- Purpose: a dam round the turning joint of a robot's base, so that dust and drips on the base can't run down to the shaft seal below. Purge air flows up inside it and out over its top.
- Datum: a ledge in the aluminium base, height 0. The bore over the ledge is 218 mm and 10 deep; below the ledge it is 210.
- Above the base turns a link with its underside at 11. A recess in it, 221 across, goes up to 21.
- In that recess turns a flange, 219 across, with its underside at 16.2. Six screw heads hang from it down to 13.2, and reach out to radius 103.75.
- The ring stays fixed without screws and carries no load.
- Indoors, dusty, 10 to 45 °C. 2,000 a year.

The ring must stand higher than the base's top face, yet touch nothing that turns. At 14 mm tall it ends 4 above the base and 3 inside the link's recess. Dust has to climb over it, and 2.2 mm stay free under the turning flange for the air.

The screw heads hang lower than its top, so they set the bore: 211 mm clears them by 1.75. The outside clears the recess by about 1.45.

It is turned from 6061 tube, which wastes little metal on so thin a ring. The outside is 218.1 for a 0.1 mm press fit; even if the ring took all the strain, that is 0.1 / 218 × 70,000 = 32 MPa. Base and ring are both aluminium, so the grip hardly changes with temperature. Chamfers of 0.5 mm start it squarely. It is anodised against damp.

The part in build123d (millimetres):

```python
"""Base ring."""

from build123d import *

LEAD_IN = 0.5
Z = Vector(0, 0, 1)
BASE_RING = (211, 218, 14)


def spun(profile, at=(0, 0, 0), way=Z):
    """A profile of (radius, height) turned about an axis."""
    return Solid.revolve(Face(Wire.make_polygon([(r, 0, h) for r, h in profile])), 360, Axis.Z).moved(Plane(Vector(at), z_dir=way).location)


def machine(cuts):
    """Takes the features out of the part that is being built."""
    for group in ([cut] for cut in cuts if cut.kind == "bore"), [[cut for cut in cuts if cut.kind != "bore"]]:
        for some in group:
            if some:
                add([spun(cut.profile(), at, cut.way) for cut in some for at in cut.at], mode=Mode.SUBTRACT)


def turn(profile):
    """Revolves a profile of (radius, height) in the part that is being built."""
    revolve(Face(Wire.make_polygon([(r, 0, h) for r, h in profile])), Axis.Z)


def ring_profile(bore, d, z0, z1, edge=LEAD_IN):
    a, b = bore / 2, d / 2
    return [(a + edge, z0), (b - edge, z0), (b, z0 + edge), (b, z1 - edge), (b - edge, z1), (a + edge, z1), (a, z1 - edge), (a, z0 + edge)]


BASE_RING_PROFILE = ring_profile(BASE_RING[0], BASE_RING[1] + 0.1, 0, BASE_RING[2])  # pressed in
profile = BASE_RING_PROFILE
cuts = ()

with BuildPart() as piece:
    turn(profile)
    machine(cuts)

result = piece.part
```
